A toy robot's gearbox drives two arms, and this part takes the drive out to the arm on the far side from the last gear. All positions are along the output axis from the middle of the case. A steel axle brings the torque, up to 0.176 N·m when stalled, and turns at 47 rpm when running free: its end is 2 mm square, with corners on a 2.5 mm circle, and reaches from 2.15 to 13.7 mm. A free-running gear on that axle ends at 2.0 mm and needs something to keep it there. A crown wheel 17.2 mm across, on an axis 12 mm away, passes between 2.5 and 5 mm. The case wall, with a 5.7 mm hole, stands from 8.2 to 9.4 mm. From 16.5 mm on, a socket 6 mm deep fits a shaft 5.4 mm across with flats 3.7 mm apart. 100,000 a year.

Three jobs lie in line here: hold the gear, run in the case wall and drive the arm. One acetal moulding does all three, since acetal runs in a plain greased hole.

The inner end is a sleeve of up to 4.8 mm, which stops 0.15 mm short of the free gear and keeps it in place. The crown wheel limits its size, and 1 mm remains between the two.

A collar of 7.4 mm bears on the inside of the case wall with 0.15 mm of play, so the stub can't be pulled out with the arm. The journal is 5.6 mm. Outside the wall the shaft has its two flats, with the nominal 5.4 × 3.7 mm section at the socket's mouth and a chamfered tip at 22.5 mm.

The axle is pressed into a square seat, 0.05 mm tight and 11.5 mm deep. At 0.176 N·m it bears about 21 MPa. From its floor a cored hole goes on to the tip, which avoids a thick section that would sink.

The model, in CadQuery:

```python
"""Output stub. Its sleeve keeps the free-running gear in place."""

from math import radians, tan
import cadquery as cq

DRAFT = 0.6
SLOPE = tan(radians(DRAFT))
LEAD_IN = 0.3
PRESS = 0.05
CASE_T = 18.8
SEAM_X = 0.7
CASE_FLOOR = 1.2
END_PLAY = 0.15
SECOND_Z = -1.3
SECOND_H = 6.6
COLLAR_D, COLLAR_T, STUB_SLEEVE = 7.4, 1.2, 4.8
COLLAR_Z = CASE_T / 2 - CASE_FLOOR - END_PLAY
AXLE_D, AXLE_AF, AXLE_L = 2.5, 2, 30  # round under the free-running gear, square in this stub and in the last gear
AXLE_LAND = SECOND_H + 2 * END_PLAY
AXLE_GRIP = (AXLE_L - AXLE_LAND) / 2
STUB_BACK = SEAM_X - SECOND_Z + END_PLAY
SHAFT_D, SHAFT_AF, SHAFT_ROUND, SHAFT_CORE = 5.4, 3.7, 0.6, 1.5  # TT output shaft
SHAFT_L, JOURNAL_D = 45, 5.6
SOCKET_L = 6
COUPLER_X = SHAFT_L / 2 - SOCKET_L


def double_d(diameter, flats):
    """A circle with two flats that run along x."""
    return cq.Sketch().circle(diameter / 2).rect(diameter + 1, flats, mode="i").clean()


def shaft_end():
    """Collar, journal and flats, with z from the middle of the case. The nominal 5.4 x 3.7 holds at the mouth of the arm's socket."""
    root = CASE_T / 2 + SHAFT_ROUND
    draft = 2 * SLOPE * (COUPLER_X - root)
    end = (
        cq.Workplane("XY", origin=(0, 0, root))
        .placeSketch(double_d(SHAFT_D + draft, SHAFT_AF + draft))
        .extrude(SHAFT_L / 2 - root, taper=DRAFT)
        .faces(">Z")
        .edges()
        .chamfer(LEAD_IN)
    )
    collar_face = cq.Workplane("XY", origin=(0, 0, COLLAR_Z))
    journal = collar_face.circle(JOURNAL_D / 2).extrude(root - COLLAR_Z)
    collar = cq.Workplane("XY", origin=(0, 0, COLLAR_Z)).circle(COLLAR_D / 2).extrude(-COLLAR_T)
    return end.union(journal).union(collar)


def axle_square(grow):
    """The section of the axle's ends: four flats on the round wire."""
    return cq.Sketch().circle((AXLE_D + grow) / 2).rect(AXLE_AF + grow, AXLE_AF + grow, mode="i")


def axle_socket(start):
    """The square seat for the axle, which bottoms in it; then a cored hole on to the shaft's tip."""
    floor = start + AXLE_GRIP
    sections = [
        axle_square(grow).moved(cq.Location((0, 0, z)))
        for z, grow in ((start, 2 * LEAD_IN), (start + LEAD_IN, -PRESS), (floor, -PRESS))
    ]
    core = cq.Solid.makeCone(
        SHAFT_CORE / 2 - 0.1, SHAFT_CORE / 2, SHAFT_L / 2 - floor, pnt=cq.Vector(0, 0, floor)
    )
    return cq.Workplane("XY").placeSketch(*sections).loft(ruled=True).union(cq.Workplane(obj=core))


sleeve = cq.Solid.makeCone(
    STUB_SLEEVE / 2 - 0.1, STUB_SLEEVE / 2, COLLAR_Z - STUB_BACK, pnt=cq.Vector(0, 0, STUB_BACK)
)
stub = shaft_end().union(cq.Workplane(obj=sleeve)).cut(axle_socket(STUB_BACK))

result = stub
```
